The face of a small stabilised camera closes its shell and carries the lens ring. In mm, from the camera's pitch axis with the lens level: x left, y back, z up.

- Shell rim at y −10.8: 38 x 35.8 outside with 2 mm corners, centred at z 1.8, wall 1.2; inside, the roof falls by 0.09 over the first 1.2 behind the rim
- Lens ring centred at (5.9, 1.8): flange 24.6 across, resting at y −12.8; spigot 20 across and 1.4 long
- Screws of 1.7 mm enter from behind at (14.8, 14.2) and (−14.8, −11.9), through shell bosses that end at y 14.7
- Image board and bracket between: x −12.1 to 15.4, z −8.4 to 12
- About 1 W of heat inside at most; warm air needs a way out
- No fasteners in sight from the front
- Light, as the gimbal's small motors carry it
- 40,000 a year

With the screws coming from behind, the face itself must reach back to meet them. So this PC-ABS moulding has two slim posts on its inside, ending at y 14.7 where the shell's bosses begin. They are 3.6 across at the tip and about 4.2 at the root, which gives them draft, and they pass above and beside the image board.

The face is 1.4 thick, with its front edge rounded by 0.9. A lip 1.2 high enters the shell with 0.1 of play at the sides and floor of the rim and keeps the two outlines in line, and it also covers the joint from inside. Under the shell's falling roof only 0.01 of the same play would be left at the lip's end, too little for two mouldings. So the top of the lip lies 0.1 lower, which gives it 0.2 of play at the rim and 0.11 at its end.

The lens hole is 20.1 across, so the ring's spigot centres in it and the flange hides the edge.

Fifteen holes of 1.25 mm, in rows of six, five and four, let warm air out at the upper corner beside the lens. Together they open only 18 mm², so the temperature inside is still to be tested.

CAD program (FreeCAD, mm):

```python
"""Camera front."""

import math
import FreeCAD as App
import Part
from FreeCAD import Vector

WALL = 1.2
LEAST_DRAFT = 0.6
SMALL = 1.7  # thread-forming screws
PILOT = {SMALL: 1.35}
BOSS = 3.8
CAMERA = (38, 35.8, 2)
CAMERA_Y = (-12.8, 17.4)
CAMERA_UP = 1.8
FACE_T = 2
LENS_X = 5.9
BEZEL_D = 24.6
VENT, VENT_PITCH, VENT_ROWS = (-14.3, 14), (2, 2.25), (6, 5, 4)
CAMERA_POSTS = [(14.8, 14.2), (-14.8, -11.9)]


def slope(degrees):
    return math.tan(math.radians(degrees))


def outline(w, h, r, up, y, inset=0):
    """A rounded rectangle at depth y, centred on z = up, moved in by inset."""
    r = max(r - inset, 0.3)
    a, b = w / 2 - inset - r, h / 2 - inset - r
    corners = []
    for k, (x, z) in enumerate([(a, b), (-a, b), (-a, -b), (a, -b)]):
        angles = [math.radians(90 * k + turn) for turn in (0, 45, 90)]
        corners.append([Vector(x + r * math.cos(t), y, up + z + r * math.sin(t)) for t in angles])
    edges = []
    for corner, following in zip(corners, corners[1:] + corners[:1]):
        edges.append(Part.Arc(*corner).toShape())
        edges.append(Part.LineSegment(corner[-1], following[0]).toShape())
    return Part.Wire(edges)


def pad(wire, depth):
    return Part.Face(wire).extrude(Vector(0, depth, 0))


def bosses(places, d, y0, y1, draft=0):
    """Round bosses, d across at y0."""
    length, direction = abs(y1 - y0), Vector(0, math.copysign(1, y1 - y0), 0)
    if draft:
        return [Part.makeCone(d / 2, d / 2 - slope(draft) * length, length, Vector(x, y0, z), direction) for x, z in places]
    return [Part.makeCylinder(d / 2, length, Vector(x, y0, z), direction) for x, z in places]


def make_camera_front():
    face, seam = CAMERA_Y[0], CAMERA_Y[0] + FACE_T
    lens = [(LENS_X, CAMERA_UP)]
    front = Part.makeLoft([
        outline(*CAMERA, CAMERA_UP, seam),
        outline(*CAMERA, CAMERA_UP, face, slope(2) * FACE_T),
    ], True, True)
    front = front.makeFillet(0.9, [e for e in front.Edges if abs(e.CenterOfMass.y - face) < 0.01])
    # The lip's top lies 0.1 lower, to clear the shell's falling roof
    lip = outline(CAMERA[0], CAMERA[1] - 0.1, CAMERA[2], CAMERA_UP - 0.05, seam, WALL + 0.1)
    front = front.fuse(pad(lip, 1.2)).removeSplitter()
    pocket = outline(*CAMERA, CAMERA_UP, face + 1.4, WALL + 1.1)
    front = front.cut(pad(pocket, seam + 1.2 - (face + 1.4)))
    vents = [(VENT[0] + k * VENT_PITCH[0], VENT[1] - row * VENT_PITCH[1]) for row, count in enumerate(VENT_ROWS) for k in range(count)]
    front = front.cut(bosses(lens, BEZEL_D - 4.5, face - 1, seam + 2) + bosses(vents, 1.25, face - 1, seam + 2))
    front = front.fuse(bosses(CAMERA_POSTS, BOSS - 0.2, CAMERA_Y[1] - 2.7, face + 1, -LEAST_DRAFT)).removeSplitter()
    front = front.cut(bosses(CAMERA_POSTS, PILOT[SMALL], CAMERA_Y[1], CAMERA_Y[1] - 7.2))
    return front.removeSplitter()


result = make_camera_front()
Part.show(result)
```
